Design the housing between a stepping motor and the bearing block of a lead screw, for ultra-high vacuum. z = 0 is the block's face, positive toward the motor; x is outboard from the screw's axis, y down.

Inside run a wheel of 18.8 diameter on the axis, z = 2 to 5; a pinion of 9.2 on the motor shaft, with a 13 mm collar up to z = 14.8; and at x = 12.6 a wheel of 17.6 with its hub, up to z = 13.4. That layshaft's bearing, 7 x 3, stands at z = 14 to 17 and must not be clamped endways.

The motor is 35 square, with a 22 x 1.5 spigot, four M3 on a 26 square and a shaft 14.2 long. The screw's end is at z = 5 and must not touch it. The block has M2.5 threads at (6.5, 13.7) and (-6.5, -13.7), and 2.5 mm dowels on the other diagonal.

The slide's flank is at x = -19, the floor at y = 18. Yearly need: 120.

Length comes first. The shaft's tip must stay short of z = 5, so the motor's face has to lie beyond 19.2 mm. I make the case 20 mm long, which leaves 0.8 mm.

It is milled from stainless steel 304. One cavity, 38 x 20.4 and 14 deep, takes all the gears, with 0.8 mm over the larger wheel. A 6 mm wall stays toward the motor. It has a 14 mm hole for the collar, a recess for the spigot and the layshaft's bearing seat. That seat is 3.2 deep for a 3 mm bearing, which gives the end float. Where the relief behind the bearing meets the spigot's recess, 0.8 mm of wall is left.

On the slide's side the case is no wider than the motor and leaves no room for a screw beside it. The M2.5 heads are therefore sunk 5.5 mm and the motor covers them. It must come off before the case does. The dowel holes are 0.02 over size, as the pins are pressed into the block. A 1.5 mm hole in the top vents the cavity.

The part in build123d (millimetres):

```python
"""Gear case. Here z runs from the motor toward the block: the motor's face is at z = -15, the block's at z = 5.
So z here is 5 less the brief's z; x and y are the brief's."""

from dataclasses import dataclass
from build123d import *

PITCH = {2: 0.4, 2.5: 0.45, 3: 0.5, 4: 0.7, 6: 1, 10: 1}  # M10 is fine
CLEARANCE = {2.5: 2.9, 3: 3.4, 4: 4.5}
COUNTERBORE = {2.5: 5, 3: 6, 4: 7.5}
FLUSH = 3.2  # counterbore that hides an M3 head
LEAD_IN = 0.3
SLIP = 0.02  # a hub's bore over its shaft, a dowel's loose hole over its size
WAYS = {"+X": (1, 0, 0), "-X": (-1, 0, 0), "+Y": (0, 1, 0), "-Y": (0, -1, 0), "+Z": (0, 0, 1), "-Z": (0, 0, -1)}
SIDES = (-1, 1)
ON_FLOOR = (Align.CENTER, Align.CENTER, Align.MIN)
POCKET_R = 4.2
MODULE = 0.4
PINION_N = 21
LAY_WHEEL_N = 42
LAY_X = MODULE * (PINION_N + LAY_WHEEL_N) / 2
BLOCK_Z = 5
HOUSING_OUT, HOUSING_CUT = 25.5, 4  # outboard reach; corner cut
MOTOR_Z, CASE_WALL, CASE_SIDE, CAVITY_R, COLLAR_HOLE = -15, 6, 2.5, 10.2, 14
CASE_VENT_D = 1.5
CASE_SCREW_X, CASE_SCREW_Y, CASE_SINK, CASE_DOWEL = 6.5, 13.7, 5.5, 2.5
LAY_BEARING_D = 7
LAY_BEARING_W = 3
LAY_RELIEF = (5, 0.3)  # clears the inner ring: diameter, depth
LAY_FLOAT = 0.2  # end float, so that the case can't clamp the layshaft's bearings
CAVITY_Z = MOTOR_Z + CASE_WALL
MOTOR_W = 35
MOTOR_PITCH = 26
SPIGOT_D = 22
SPIGOT_H = 1.5
MOTOR_SQUARE = [(i * MOTOR_PITCH / 2, j * MOTOR_PITCH / 2) for i in SIDES for j in SIDES]


@dataclass
class Holes:
    """Like holes that enter one face. tap: thread's depth; bore: (diameter, depth) of a counterbore; through: it comes out."""
    what: str
    face: str
    at: list
    d: float
    depth: float
    through: bool = True
    tap: float = 0
    ream: bool = False
    bore: tuple = None

    @property
    def core(self):
        return round(self.d - PITCH[self.d], 2) if self.tap else self.d


def tapped(what, face, at, size, depth, thread=None, through=None):
    return Holes(what, face, at, size, depth, thread is None if through is None else through, thread or depth)


def sunk(what, face, at, size, depth, sink=FLUSH):
    return Holes(what, face, at, CLEARANCE[size], depth, bore=(COUNTERBORE[size], sink))


def drill(groups):
    """Cuts the holes in the part that is being built."""
    for h in groups:
        with Locations(*[Plane(p, z_dir=WAYS[h.face]).location for p in h.at]):
            if h.bore:
                CounterBoreHole(h.d / 2, h.bore[0] / 2, h.bore[1], h.depth)
            else:
                Hole(h.core / 2, h.depth)
            if h.tap:
                Hole(h.d / 2, h.tap)


def disc(d, z0, z1, at=(0, 0), mode=Mode.ADD):
    with Locations((*at, (z0 + z1) / 2)):
        Cylinder(d / 2, abs(z1 - z0), mode=mode)


def pocket(mouth, length, width, depth, corner=POCKET_R):
    with BuildSketch(mouth) as outline:
        RectangleRounded(length, width, corner)
    extrude(outline.sketch, -depth, mode=Mode.SUBTRACT)


def lead_in(d, z, way, at=(0, 0)):
    """The chamfer at the mouth of a bore that opens toward way (1 or -1) along z."""
    with Locations(Plane((*at, z), z_dir=(0, 0, -way)).location):
        Cone(d / 2 + LEAD_IN, d / 2, LEAD_IN, align=ON_FLOOR, mode=Mode.SUBTRACT)


HALF = MOTOR_W / 2
HOUSING = [(HOUSING_CUT - HALF, -HALF), (HOUSING_OUT - HOUSING_CUT, -HALF), (HOUSING_OUT, HOUSING_CUT - HALF), (HOUSING_OUT, HALF - HOUSING_CUT),
           (HOUSING_OUT - HOUSING_CUT, HALF), (HOUSING_CUT - HALF, HALF), (-HALF, HALF - HOUSING_CUT), (-HALF, HOUSING_CUT - HALF)]
CASE_SCREWS = [(i * CASE_SCREW_X, i * CASE_SCREW_Y) for i in SIDES]
CASE_DOWELS = [(i * CASE_SCREW_X, -i * CASE_SCREW_Y) for i in SIDES]
CASE_L = BLOCK_Z - MOTOR_Z
SPIGOT_SEAT, CASE_SEAT = (SPIGOT_D + 0.04, SPIGOT_H + 0.2), LAY_BEARING_W + LAY_FLOAT
CASE_HOLES = [
    Holes("way for the pinion", "-Z", [(0, 0, MOTOR_Z)], COLLAR_HOLE, CASE_WALL),
    tapped("motor screws", "-Z", [(*p, MOTOR_Z) for p in MOTOR_SQUARE], 3, CASE_L, 8.5, True),
    sunk("case screws", "-Z", [(*p, MOTOR_Z) for p in CASE_SCREWS], 2.5, CASE_L, CASE_SINK),
    Holes("dowels", "+Z", [(*p, BLOCK_Z) for p in CASE_DOWELS], CASE_DOWEL + SLIP, CASE_L, ream=True),
    Holes("vent", "-Y", [(LAY_X, -HALF, 0)], CASE_VENT_D, HALF - CAVITY_R + 0.5),
]

with BuildPart() as case:
    with BuildSketch(Plane.XY.offset(MOTOR_Z)):
        Polygon(*HOUSING, align=None)
    extrude(amount=CASE_L)
    pocket(Plane(((HOUSING_OUT - HALF) / 2, 0, BLOCK_Z)), HOUSING_OUT + HALF - 2 * CASE_SIDE, 2 * CAVITY_R, BLOCK_Z - CAVITY_Z)
    disc(SPIGOT_SEAT[0], MOTOR_Z, MOTOR_Z + SPIGOT_SEAT[1], mode=Mode.SUBTRACT)
    lead_in(SPIGOT_SEAT[0], MOTOR_Z, -1)
    disc(LAY_BEARING_D, CAVITY_Z - CASE_SEAT, CAVITY_Z, (LAY_X, 0), Mode.SUBTRACT)
    disc(LAY_RELIEF[0], CAVITY_Z - CASE_SEAT - LAY_RELIEF[1], CAVITY_Z, (LAY_X, 0), Mode.SUBTRACT)
    drill(CASE_HOLES)

result = case.part
```
